The operator's screen of an embroidery machine hangs on a bought swivel arm beside the machine's own arm. Design the piece that joins them. The machine's arm is 100 mm wide with a flat top; take the middle of that top as the origin. Four M5 threads lie 45.5 mm to either side of it and 12 mm before and behind. The swivel arm's foot is 42 mm across and stands 146 mm to the right, on a level 31 mm above the top; one M8 screw holds it from below. Screen and swivel arm weigh 1.4 kg, and in the worst pose they reach out to 440 mm from the origin. Someone may rest a hand on the screen with 50 N. One is needed per machine, 300 a year.

The foot stands to the side and higher than the bolts, so a strip with one step reaches it. I cut it from 5 mm S235, bend it twice and paint it.

It is 44 mm wide, just more than the foot. The low part lies across the whole top of the arm, so that the far pair of bolts, 91 mm from the near pair, holds it down. Past the arm's edge it slopes up to a flat at 31 mm. Under that flat the M8 screw's head and a key have open room.

The worst place is the near pair of 5.5 mm holes, where 33 mm of width are left. With hand and weight together at full reach, the load is 390 mm past the arm's edge: (50 + 14) x 390 / (33 x 5² / 6) = 182 MPa, against a yield of 235.

CAD program (FreeCAD, mm):

```python
"""Panel bracket. The middle of the arm's top, between the four M5 holes, lies at (0, 190, 225)."""

import math
import FreeCAD as App
import Part
from FreeCAD import Vector

ARM_W = 100
ARM_H = (140, 225)
ARM_WALL = 9
RACK_H = ARM_H[1]
LID_X = ARM_W / 2 - ARM_WALL / 2
PANEL_ARM_Y = 190
TURRET_X = 146
TURRET_H = 256
BRACKET_YS = (178, 202)
CLEARANCE = {2.5: 2.9, 3: 3.4, 4: 4.5, 5: 5.5, 6: 6.6, 8: 9, 10: 11, 12: 13.5}


def bend(shape, r, *corners):
    """Rounds the edges along y that start at the corners (x, z) of the section."""
    middles = [Vector(x, PANEL_ARM_Y, z) for x, z in corners]
    edges = [e for e in shape.Edges if any((e.CenterOfMass - m).Length < 0.01 for m in middles)]
    return shape.makeFillet(r, edges)


BRACKET_BOLTS = [(s * LID_X, y) for s in (-1, 1) for y in BRACKET_YS]

t, (y0, y1) = 5, (PANEL_ARM_Y - 22, PANEL_ARM_Y + 22)
x0, x1, x2, x3 = -ARM_W / 2 - 5, 76, 110, TURRET_X + 24

# The corners of the sheet's two sides lie off the bends of its middle by the mitre
slope = math.atan2(TURRET_H - RACK_H - t, x2 - x1)
mitre = t / 2 * math.tan(slope / 2)
top = [(x0, RACK_H + t), (x1 - mitre, RACK_H + t), (x2 - mitre, TURRET_H), (x3, TURRET_H)]
bottom = [(x0, RACK_H), (x1 + mitre, RACK_H), (x2 + mitre, TURRET_H - t), (x3, TURRET_H - t)]

points = [Vector(x, y0, z) for x, z in top + bottom[::-1]]
section = Part.Face(Part.makePolygon(points + points[:1]))
bracket = section.extrude(Vector(0, y1 - y0, 0))

# Inside radius t, outside radius 2 t
bracket = bend(bracket, t, top[1], bottom[2])
bracket = bend(bracket, 2 * t, bottom[1], top[2])

holes = [Part.makeCylinder(CLEARANCE[5] / 2, TURRET_H - RACK_H, Vector(x, y, RACK_H)) for x, y in BRACKET_BOLTS]
holes.append(Part.makeCylinder(CLEARANCE[8] / 2, TURRET_H - RACK_H, Vector(TURRET_X, PANEL_ARM_Y, RACK_H)))

result = bracket.cut(holes)
Part.show(result)
```
